The robot's side sonar sits in a niche, behind a round opening in the outer skin. A funnel should line the way out, hide the niche and leave the beam free.

Datum: the niche's wall on the sonar's axis, outward positive.
- Wall: 2.5 mm thick, with a 16.4 mm hole, and a slot 3.4 mm wide that runs forward from it to 11.2 mm from the axis.
- Sonar: an M16 thread through the wall with a nut behind, and a 21 mm flange, 5 mm high.
- Niche: free for 18.5 mm fore and aft and 17.8 mm below.
- The skin slopes. The funnel must end at about 20 mm on the axis. At 16 mm off the axis the limit is about 10 mm above, 27 below, 22 behind and 14 ahead.
- The opening in the skin is about 32 mm across.

No load but handling. Sun, chlorine and salt. It must not turn, since its rim fits one way only. 100,000 a year.

This is a visible trim piece with almost no load, so sun decides the material: ASA, injection moulded.

The sonar's own flange holds it. A 2 mm floor with a 16.4 mm hole lies under the flange, and the nut behind the wall clamps both, so there are no extra screws.

From the floor a cone opens at about 7° to each side. Inside it starts at 24.8 mm, which clears the 21 mm flange, and widens outward, away from the beam. The wall is about 1.8 mm thick, and its rim ends just behind the skin, close to the edge of the opening.

The rim is cut to the slope of the skin, and is therefore much longer below than above. A key 3 mm wide under the floor drops into the wall's slot and sets the angle. It is hidden, so the sprue can stand on it. The cone's taper is also its draft, so the mould opens straight along the axis.

The part in CadQuery (millimetres):

```python
"""Sonar horn."""

import math
import cadquery as cq

DRAFT = math.tan(math.radians(1))
SMALL_COVE = 1
SEAM_Z = 135.5  # height of the upper body's lower edge
FOOT = [(0, -217), (55, -215.5), (105, -212), (140, -205), (161, -191), (171, -168), (178, -125), (182, -66), (184, 0), (184, 60), (182, 114), (178, 153), (164, 178), (130, 195), (80, 206), (0, 212)]
BROW = [(0, -176), (45, -174), (85, -168), (115, -159), (138, -146), (152, -125), (161, -96), (166, -50), (169, 5), (168, 62), (165, 114), (157, 146), (145, 170), (120, 188), (78, 202), (0, 209)]
TUCK = [(144, 0), (156, 0.33), (168, 0.67), (180, 1), (197, 1.34), (218, 1.7)]  # from the crease up: height, and how far from foot to brow
FRAME_WALL, SKIN_GAP = 2.2, 0.2
SONAR_Y, SONAR_Z, HORN_D, NICHE_X = 144.5, 155.5, 33, 150
SONAR_THREAD = 16
HORN_KEY = 11


def symmetric(half):
    """A closed outline from its right half, which runs forward."""
    return [*half, *((-x, *rest) for x, *rest in reversed(half) if x)]


def ring(half):
    """The points of a closed curve from its right half, and their outward normals."""
    points = [cq.Vector(*p) for p in symmetric(half)]
    return points, [((points[(k + 1) % len(points)] - p).normalized() + (p - points[k - 1]).normalized()).cross(cq.Vector(0, 0, 1)).normalized() for k, p in enumerate(points)]


def closed_curve(points, z, like):
    """A smooth closed curve through the points, in spans that are paced as those of like."""
    count, points = len(points), [cq.Vector(p.x, p.y, z) for p in points]
    span = [(like[(k + 1) % count] - like[k]).Length for k in range(count)]
    way = [((points[(k + 1) % count] - p) * (span[k - 1] / span[k]) + (p - points[k - 1]) * (span[k] / span[k - 1])) * (1 / (span[k] + span[k - 1])) for k, p in enumerate(points)]
    return cq.Wire.assembleEdges([
        cq.Edge.makeBezier([p, p + way[k] * (span[k] / 3), points[(k + 1) % count] - way[(k + 1) % count] * (span[k] / 3), points[(k + 1) % count]])
        for k, p in enumerate(points)
    ])


def waterline(share, t, z, steep=0.0):
    """The hull's outline, share of the way from foot to brow and t inside its face."""
    between = [(f[0] + (b[0] - f[0]) * share, f[1] + (b[1] - f[1]) * share) for f, b in zip(FOOT, BROW)]
    (points, normals), foot, brow = ring(between), ring(FOOT)[0], ring(BROW)[0]
    return closed_curve([p - n * (t * math.hypot(1, steep * (f - b).dot(n))) for p, n, f, b in zip(points, normals, foot, brow)], z, brow)


def hull(t):
    """The walls of the upper body, t inside the outer skin's face: nearly upright to the crease, sloping above it."""
    steep = [(b[1] - a[1]) / (b[0] - a[0]) for a, b in zip([TUCK[0], *TUCK], [*TUCK[1:], TUCK[-1]])]
    crease = waterline(0, t, TUCK[0][0] - 0.4 * t)
    slope = cq.Solid.makeLoft([crease, *(waterline(share, t, z, rate) for (z, share), rate in zip(TUCK[1:], steep[1:]))])
    band = cq.Solid.makeLoft([waterline(0, t - 0.5, SEAM_Z - 4), crease], True)
    walls = cq.Workplane(obj=band).faces("not >Z").vals() + cq.Workplane(obj=slope).faces("not <Z").vals()
    return cq.Solid.makeSolid(cq.Shell.makeShell(walls)).fix()


def side_sonar_axis():
    return cq.Location(cq.Plane((NICHE_X, SONAR_Y, SONAR_Z), xDir=(0, 1, 0), normal=(1, 0, DRAFT)))


SHELL_FACE = FRAME_WALL + SKIN_GAP  # the moulding with the niche lies this far inside the outer skin's face

horn = (
    cq.Workplane("XZ")
    .polyline([
        (SONAR_THREAD / 2 + 0.2, 0),
        (HORN_D / 2 - 2.5, 0),
        (HORN_D / 2 + 1.5, 32),
        (HORN_D / 2 - 0.3, 32),
        (HORN_D / 2 - 4.1, 2),
        (SONAR_THREAD / 2 + 0.2, 2),
    ])
    .close()
    .revolve(360, (0, 0, 0), (0, 1, 0))
    .edges(cq.selectors.RadiusNthSelector(1))  # the hollow corner between floor and flare
    .fillet(SMALL_COVE)
)
horn = horn.intersect(cq.Workplane(obj=hull(SHELL_FACE + 0.2).moved(side_sonar_axis().inverse)))

# key against turning
key = cq.Workplane("XY", origin=(SONAR_THREAD / 2 + 0.3, -1.5, -2)).box(HORN_KEY - SONAR_THREAD / 2 - 0.3, 3, 3, centered=False)

result = horn.union(key)
```
